The swinging wire guard of a dough mixer needs end stops: two outside the head for the shut guard and two inside for the open one. All are the same piece, 8,000 a year. Each stands square on a 3 mm steel wall with a 6.6 mm hole, held by an M6 × 14 screw from the other side. Outside, the guard's 8 mm arm rests across it, centred 26 mm from the wall, with up to 110 N; the arm can also drop on it. Inside, a steel cam 10 mm thick leans on it, centred 9.3 mm from the wall, with up to 600 N. It may stand out 50 mm at most. The outer pair is wiped daily and seen by the customer.

The inner place gives the higher steady bending: 600 N × 9.3 mm is 5.6 N m. On a 12 mm pin with an M6 thread in its end that makes about 35 MPa, so 12 mm is ample. A dropped arm hits the outer pin with more than 110 N, but there the pin yields only at about 1.2 kN, more than the springy 8 mm arm can pass on.

The length comes from the outer place. At 43 mm the pin reaches 13 mm past the far side of the arm, so a bent arm still lands on it. The inner pair could be shorter, but one length keeps all four the same piece.

The thread is 14 mm deep; the screw uses 11 of it after passing the wall. The wall end has only a 0.3 mm chamfer, to keep its seat wide. The free end has 1 mm, for hands and cloths.

Stainless 304 needs no coating that the arm could knock off. The pin is turned from bar, tapped, tumbled and polished.

The part in CadQuery (millimetres):

```python
"""Stop pin."""

import cadquery as cq

HEAD_W = 320
PIVOT_END = 203
PIN_D = 12

PIN_L, PIN_TAP = PIVOT_END - HEAD_W / 2, 14

pin = (
    cq.Workplane("XY")
    .circle(PIN_D / 2)
    .extrude(PIN_L)
    .faces("<Z").edges().chamfer(0.3)
    .faces(">Z").edges().chamfer(1)
)

# Tapped to a depth with the core drilled beyond.
diameter = 6
core, drilled = 0.42 * diameter, PIN_TAP + 4
hole = (
    cq.Workplane("XZ")
    .polyline([
        (0, 0),
        (diameter / 2, 0),
        (diameter / 2, PIN_TAP),
        (core, PIN_TAP),
        (core, drilled),
        (0, drilled + 0.3 * diameter),
    ])
    .close()
    .revolve(360, (0, 0), (0, 1))
)

result = pin.cut(hole)
```
